- Front plate of a rotary valve. Two long screws pass through it and the plastic stator into the pump's frame; their pressure mustn't dent the plastic.
- Stator's front face: 37 mm across, with a flat 17 mm below the axis.
- Long screws: M3, pan heads 5.6 mm across and 2.4 high, at radius 15 mm, −22.5° and 202.5° from horizontal.
- Stator threads for the plate itself: M2.5, on the vertical centre line, 6 mm above and 11 mm below the axis; pan heads 2.1 mm high.
- Load: the long screws hold up to about 280 N together, from the valve's springs and the syringe's push at a stall of 290 N, besides their tightening.
- Below: the shoulders of wide syringes reach up to 17.8 mm under the axis.
- Wiped with dilute bleach. 1,500 a year.

A screw head on bare plastic presses on about 17 mm², and the plastic creeps until the screw is loose. A steel plate spreads the same force over the stator's face.

303 would be the easiest steel to turn, but its sulphides let bleach pit it. The plate must be of 316L, which stands the wiping if water follows the bleach. Bar of 40 mm is turned to the stator's 37 mm, milled and drilled. The plate is 3.5 mm thick. The long screws' heads sit in recesses 0.8 mm deep, which leaves 2.7 mm of steel under them. They then stand 1.6 mm proud, less than the 2.1 mm of the plate's own screws, so they add nothing to the valve's length.

The plate's own two screws keep it on the stator when the valve is taken off the pump.

A flat 17 mm below the axis continues the stator's and clears a wide syringe by 0.8 mm. Both round edges have a 0.3 mm chamfer. The flat's edges are drawn sharp, and must be broken by about 0.2 mm, since hands wipe over them.

The part in CadQuery (millimetres):

```python
"""Valve cap."""

import math
import cadquery as cq

CLEARANCE = {2: 2.2, 2.5: 2.9, 3: 3.4}
COUNTERBORE = {2.5: (5, 2.7), 3: (6, 3.3)}  # diameter and depth, ISO 4762 heads
VALVE_D = 37
VALVE_CAP_L = 3.5
VALVE_EDGE = 0.3
VALVE_FLAT = 1.5  # taken off the underside, so that the shoulder of a wide syringe clears it by 0.8
CAP_SCREWS = [(0, 6), (0, -11)]
VALVE_SCREW_SINK = 0.8  # the long screws' heads stand as low as the cap's own


def polar(radius, angle):
    return radius * math.cos(math.radians(angle)), radius * math.sin(math.radians(angle))


VALVE_SCREWS = [polar(15, angle) for angle in (-22.5, 202.5)]  # midway between two ports

FLAT_Y = VALVE_FLAT - VALVE_D / 2

cap = (
    cq.Workplane("XY")
    .circle(VALVE_D / 2)
    .extrude(VALVE_CAP_L)
    .edges("%CIRCLE")
    .chamfer(VALVE_EDGE)
)

valve_flat = (
    cq.Workplane("XY")
    .center(0, FLAT_Y - VALVE_D / 2)
    .rect(VALVE_D, VALVE_D)
    .extrude(VALVE_CAP_L)
)
screw_heads = (
    cq.Workplane("XY")
    .pushPoints(VALVE_SCREWS)
    .circle(COUNTERBORE[3][0] / 2)
    .extrude(VALVE_SCREW_SINK)
)

result = (
    cap.cut(valve_flat)
    .cut(screw_heads)
    .faces(">Z")
    .workplane(origin=(0, 0, VALVE_CAP_L))
    .pushPoints(VALVE_SCREWS)
    .hole(CLEARANCE[3])
    .faces(">Z")
    .workplane(origin=(0, 0, VALVE_CAP_L))
    .pushPoints(CAP_SCREWS)
    .hole(CLEARANCE[2.5])
)
```
